Users connect air and signals at the front of an arched hood on a robot's forearm. The hood is painted aluminium, and a plate has to give the fittings a durable face.

- Datum: the forearm's roll axis; y across, z up.
- The hood's front is an arc of 68 mm radius about that axis, above a flat at z = 43 mm.
- Five ports with M8 × 0.75 threads in the hood, at z = 51 mm and y = −30, −15, 0, 15 and 30 mm. Their fittings have 11 mm hexagons and threads at least 12 mm long.
- Three M3 threads: (±42, 47.5) and (0, 63) mm.
- Fittings are changed often, and the face must not look worn or rust.
- Needed: 400 a year.

Hexagons turned against paint would soon scrape it off, so the face should be bare metal that does not rust. I laser-cut the plate from 3 mm brass and tumble it, with no coating to wear through.

Its outline follows the hood's 68 mm arc and stops 0.3 mm above the flat. With the two lower corners rounded to 1 mm, that makes it about 102.5 mm wide and 25 mm high.

The fittings screw into the hood, not into the plate. Its five holes are Ø8.5 and only let the threads pass, which leaves at least 9 mm of them for the casting. Each fitting tightened there also clamps the plate. Three M3 hold it when the ports are empty, one at each end and one at the top of the arc, with about 2.5 mm of brass outside the end holes.

CAD program (CadQuery, mm):

```python
"""Port plate, drawn flat: x and y here are the brief's y and z, with the roll axis at the origin."""

import math
import cadquery as cq

M3_CLEAR = 3.4
FORE_Z = 43
HOOD_R = 68
PORTS, PORT_Z, PORT_SCREWS = [-30, -15, 0, 15, 30], 51, [(-42, 47.5), (0, 63), (42, 47.5)]
PLATE_T = 3

base_y = FORE_Z + 0.3
half_w = math.sqrt(HOOD_R**2 - base_y**2)

plate = (
    cq.Workplane("XY")
    .moveTo(-half_w, base_y)
    .lineTo(half_w, base_y)
    .threePointArc((0, HOOD_R), (-half_w, base_y))
    .close()
    .extrude(PLATE_T)
    .edges("|Z")
    .fillet(1)
    .faces(">Z")
    .workplane(origin=(0, 0, PLATE_T))
    .pushPoints([(y, PORT_Z) for y in PORTS])
    .hole(2 * 4.25)
    .faces(">Z")
    .workplane(origin=(0, 0, PLATE_T))
    .pushPoints(PORT_SCREWS)
    .hole(M3_CLEAR)
)

result = plate
```
